- The part at the end of a gripper finger that backs its rubber pad.
- Datum: the line of its two fixing screws, with y toward the free end.
- Carrier behind it: a flat face, 22 mm wide, that ends at y = 5. Two M3 screws come through it 10 mm apart and stand 3 mm out of that face.
- Pad in front: rubber, 30 × 39 × 1.5 mm, bonded on, centred at y = 9.5. The screws must not touch it.
- Load: up to 49 N square to the pad, at worst at its free end.
- Users may replace it with a tip of their own, so it must come off without disturbing the finger's joints.
- Handled parts may be dusty or lightly oily.
- Two on each gripper, 1,200 a year.

A plain plate does the job. I mill it from 6061-T6, which holds a thread, and anodise it.

It measures 32 × 41 mm with R3 corners, so a 1 mm rim shows round the pad and keeps the rubber's edge off neighbouring objects. The thickness follows from the screws: they stand 3 mm out of the carrier, and 4 mm gives them 3 mm of thread and 1 mm of air under the pad. The threads go right through, which is simple to tap, and the pad covers them.

The free end reaches 25 mm beyond the carrier. With 49 N at its very edge the stress there is 49 × 25 / (32 × 4² / 6) = 14 MPa, so strength does not ask for more thickness. Two screws in a line across the finger keep the plate from turning and can be undone from behind.

CAD program (FreeCAD, mm):

```python
"""Fingertip.

The origin is the middle of the face that lies on the carrier: y runs toward the free end, z toward the pad, and the line of the screws is at y = -9.5.
TIP_FROM, TIP_TO and the y of TIP_SCREWS count from a joint of the finger, 28 behind that line.
"""

import FreeCAD as App
import Part
from FreeCAD import Vector

TIP_W = 32
TIP_T = 4
TIP_FROM = 17
TIP_TO = 58
TIP_SCREWS = ((-5, 28), (5, 28))
TIP_CORNER = 3


def drilled(places, screw, depth):
    """What the holes take away."""
    return [Part.makeCylinder(screw / 2, depth + 0.6, p - Vector(0, 0, depth + 0.4)) for p in places]


def fingertip_holes():
    return [Vector(x, y - (TIP_FROM + TIP_TO) / 2, TIP_T) for x, y in TIP_SCREWS]


length = TIP_TO - TIP_FROM
tip = Part.makeBox(TIP_W, length, TIP_T, Vector(-TIP_W / 2, -length / 2, 0))
tip = tip.makeFillet(TIP_CORNER, [e for e in tip.Edges if e.BoundBox.ZLength > TIP_T / 2])
tip = tip.cut(drilled(fingertip_holes(), 3, TIP_T))

result = tip
Part.show(result)
```
